Forearm crutches for gait research are cut through near the tip, and an in-line load cell joins the two ends. This piece closes each cut end: it fits a tube of 19 mm outside diameter and 1.5 mm wall, with at least 52 mm of depth free inside, and takes the cell's 3/8-24 UNF stud, 11 mm long, on the tube's axis. The crutch carries up to 650 N along its length, with some bending whenever it is set down at a slant; 40 pieces are needed a year.

Compression should go straight from cell to tube, not through glue. A 19 mm flange, 2 mm thick, therefore rests on the tube's end, and the glue only has to hold the insert in and resist bending. For bending, the plug reaches 48 mm into the tube, three times its 16 mm bore.

The plug is 15.9 mm across, which leaves 0.05 mm a side for the glue. Just under the flange it drops to 15.3 mm for 2 mm, where a burr on the sawn tube and surplus glue find room, so the flange sits flat. A chamfer at the far end starts it into the bore.

I turn it from 7075-T6 bar, which gives the fine thread a strong wall. The thread is 14 mm deep, so the 11 mm stud cannot bottom before the cell meets the flange. Thread and plug share an axis, which centres the load along the tube on the cell. Side load and bending from a slanted crutch still pass through the cell, as it alone joins the two ends, so it must be rated for them.

The part in build123d (millimetres):

```python
"""Cell insert."""

from build123d import *

LOWER_TUBE = (19, 1.5, 77, 560)
STUD_D = 9.525
INSERT_L = 50
ON_BASE = (Align.CENTER, Align.CENTER, Align.MIN)


def shape(points, radius=0):
    clockwise = sum(a[0] * b[1] - b[0] * a[1] for a, b in zip(points, points[1:] + points[:1])) < 0
    with BuildSketch() as sketch:
        Polygon(*(points[::-1] if clockwise else points), align=None)
        if radius:
            fillet(sketch.vertices(), radius)
    return sketch.sketch


def turned(profile, on=Plane.XY, mode=Mode.ADD):
    """Revolves (radius, z) points."""
    revolve(on.location * (Plane.XZ * shape(profile)), Axis(on.origin, on.z_dir), mode=mode)


def drill(points, diameter, start, end, on=Plane.XY, sink=0):
    """Holes from start to end, with a 90 degree countersink or lead-in of diameter sink at the start."""
    mouth = on.offset(start) if end > start else Plane(on.offset(start).origin, on.x_dir, -on.z_dir)
    with Locations(mouth):
        with Locations(*[(x, y if end > start else -y) for x, y in points]):
            Cylinder(diameter / 2, abs(end - start), align=ON_BASE, mode=Mode.SUBTRACT)
            if sink:
                Cone(sink / 2, diameter / 2, (sink - diameter) / 2, align=ON_BASE, mode=Mode.SUBTRACT)


INSERT_R = LOWER_TUBE[0] / 2 - LOWER_TUBE[1] - 0.05
INSERT_PROFILE = [(0, 0), (LOWER_TUBE[0] / 2, 0), (LOWER_TUBE[0] / 2, 2), (INSERT_R - 0.3, 2), (INSERT_R - 0.3, 4), (INSERT_R, 4), (INSERT_R, INSERT_L - 1), (INSERT_R - 0.6, INSERT_L), (0, INSERT_L)]

with BuildPart() as insert:
    turned(INSERT_PROFILE)
    drill([(0, 0)], STUD_D, 0, 14)
    drill([(0, 0)], 8.5, 14, 17)

result = insert.part
```
